What sweeps the floor in our robot vacuum is a soft covering on a rigid ABS tube, 20 mm across and 152 long. Please design the covering. Datum: the tube's axis and the middle of its length.

The floor is 19 mm below the axis. The tunnel round the roller has an inner radius of 20.5 mm. Dirt leaves through a throat only 44 mm wide at the middle, so what lies near the ends has to get there. The roller turns at 1,300 rpm, anticlockwise seen from its driven end, and rests on the floor with 4 N, on tiles, wood and thin rugs, among grit and pet hair. It must not come loose from the tube or scratch wood. We have no two-shot presses, and our line works by hand. 100,000 a year.

Soft TPE, in a grade that bonds to ABS, is moulded straight over the tube, so there is no joint to creep. A sleeve 1.4 mm thick carries four fins, each 1.4 mm thick and 7.6 mm tall, which bend over grit and don't scratch.

The fins reach a radius of 18.98 mm: they just touch the floor, and clear the tunnel by 1.5 mm.

To bring dirt to the throat, each fin is a chevron that twists 50° from the middle to either end. With the ends leading, it sweeps inwards. The drive therefore goes on the end from which the fins are seen to run clockwise towards the middle; the other way round, the roller would sweep outwards.

The twist also suits the mould, which has a slide between each two fins. The fins stand 90° apart, so a 50° twist leaves at least 20° between a fin and the line its slide is pulled along. A twist near 90° would trap the slides.

The part in build123d (millimetres):

```python
"""Roller fins. Soft fins in a chevron, which sweep the dirt to the middle. The driven end is at +Z."""

from build123d import *

ROLLER_R = 18.98
ROLLER_HALF = 76
TUBE_D = 20
FINS = 4
FIN_TWIST = 50
FIN_START = (360 / FINS - FIN_TWIST) / 2


def fin_section():
    with BuildSketch() as section:
        Circle(TUBE_D / 2 + 1.4)
        with PolarLocations(ROLLER_R - 4.5, FINS, FIN_START):
            Rectangle(9, 1.4)
        Circle(TUBE_D / 2, mode=Mode.SUBTRACT)
    return section.sketch


section = fin_section()

with BuildPart() as solid:
    add(Solid.extrude_linear_with_rotation(section.face(), (0, 0, 0), (0, 0, ROLLER_HALF), FIN_TWIST))
    mirror(about=Plane.XY)

result = solid.part
```
